- Job: join the deck of a hand-pushed lifter to a chassis leg, one on each side.
- Datum: the deck's front edge and the leg's centreline.
- Leg below: 50 mm wide, ending 158 mm behind the datum. The deck's underside is 50 mm above the leg's top.
- Castor: swivels 543 mm behind the datum and 35 mm inboard. At the height of the leg's top its wheel sweeps a radius of 90 mm.
- Each end gets a 3 mm closing plate, and the front one is flush with the deck's edge.
- M8 bolts come through the deck to its underside: 14 mm inboard at 143 and 303 mm, and 5 mm outboard at 418 mm.
- Load: the castor pushes up with 310 N, 425 mm behind the leg's end.
- Indoor use. 20 a year, left and right together.

The rail fills a 50 mm gap over a 50 mm leg, so 50 x 50 mm box section fits without packing. With a 2.5 mm wall and rounded corners its section modulus is about 6,700 mm³. The castor's 310 N x 425 mm gives 20 MPa at the leg's end, low for S235.

Length is 440 mm. With both end plates it reaches 446 mm, which leaves about 7 mm to the swinging castor wheel.

The bolts end at the deck's underside, just where the rail's top wall lies. Four 9 mm holes in that wall keep their tips free. The holes are placed symmetrically about the middle of the length, so turning the rail end for end makes the other side's part. One hole on each rail stays unused; that costs less than keeping two versions.

The piece is sawn and drilled from stock tube, then welded.

CAD program (build123d, mm):

```python
"""Side rail.

The origin is the middle of the tube: on the leg's centreline, 223 behind the deck's front edge and 25 under the deck.
X points outboard, Y to the rear and Z up; the other side's rail is the same piece turned end for end.
DECK_Y, RAIL_Y, CABINET_Y and the bolts' places count from the lifter's own zero, on its middle plane and 272 ahead of the deck's edge.
"""

from collections import namedtuple
from build123d import *

DOWN = (0, 0, -1)
SIDES = (-1, 1)
STANDING = (Align.CENTER, Align.CENTER, Align.MIN)
CLEARANCE = {3: 3.4, 4: 4.5, 5: 5.5, 6: 6.6, 8: 9, 10: 11, 12: 13.5}  # ISO 273
Holes = namedtuple("Holes", "kind spots way d depth through pitch head", defaults=(True, None, None))


def plain(spots, way, d, depth, through=True):
    return Holes("plain", spots, way, d, depth, through)


def pilot(holes):
    """Diameter and depth of the drill that goes before a tap or a reamer."""
    if holes.kind == "tapped":
        return round(holes.d - holes.pitch, 1), holes.depth + 2 * holes.pitch
    return round(holes.d) - (0.25 if holes.d > 13 else 0.15), holes.depth + 1


def corners(x, y, z):
    return [(i * x, j * y, z) for i in SIDES for j in SIDES]


WIDTH = 550
TRACK = 500
TUBE_WALL = 2.5
TUBE_R = 6
LEG_W = 50
RAIL_H, RAIL_L, RAIL_CAP_T = 50, 440, 3
DECK_Y = 272
RAIL_Y = DECK_Y + RAIL_CAP_T + RAIL_L / 2
CLAMP_X = 236
CLAMP_SPAN = 160
CLAMP_BOLTS = [(x, RAIL_Y + y) for x, y, _ in corners(CLAMP_X, CLAMP_SPAN / 2, 0)]
CABINET_Y = 620
SOLE_FROM = 50
SOLE_TO = 228
CABINET_BOLTS = [(s * (WIDTH / 2 - 20), CABINET_Y + y) for s in SIDES for y in (SOLE_FROM + 20, SOLE_TO - 12)]
RAIL_HOLES = [plain([(x - TRACK / 2, s * (y - RAIL_Y), RAIL_H / 2) for x, y in (CLAMP_BOLTS[-1], CABINET_BOLTS[-2]) for s in SIDES], DOWN,
                    CLEARANCE[8], TUBE_WALL)]


def toward(at, way, across=None):
    """A place whose z points along way."""
    return Location(Plane(at, x_dir=across, z_dir=way))


def drill(*tables):
    for holes in tables:
        with Locations(*[toward(p, holes.way) for p in holes.spots]):
            Cylinder(holes.d / 2, holes.depth, align=STANDING, mode=Mode.SUBTRACT)
            if holes.kind in ("tapped", "reamed") and not holes.through:
                Cylinder(pilot(holes)[0] / 2, pilot(holes)[1], align=STANDING, mode=Mode.SUBTRACT)
            if holes.kind == "countersunk":
                Cone(holes.head[0] / 2, holes.d / 2, (holes.head[0] - holes.d) / 2, align=STANDING, mode=Mode.SUBTRACT)
            if holes.kind == "counterbored":
                Cylinder(holes.head[0] / 2, holes.head[1], align=STANDING, mode=Mode.SUBTRACT)


def box_tube(plane, w, h, length, wall=TUBE_WALL):
    with BuildSketch(plane, mode=Mode.PRIVATE) as section:
        RectangleRounded(w, h, TUBE_R)
        RectangleRounded(w - 2 * wall, h - 2 * wall, TUBE_R - wall, mode=Mode.SUBTRACT)
    extrude(section.sketch, length / 2, both=True)


with BuildPart() as rail:
    box_tube(Plane.XZ, LEG_W, RAIL_H, RAIL_L)
    drill(*RAIL_HOLES)

result = rail.part
```
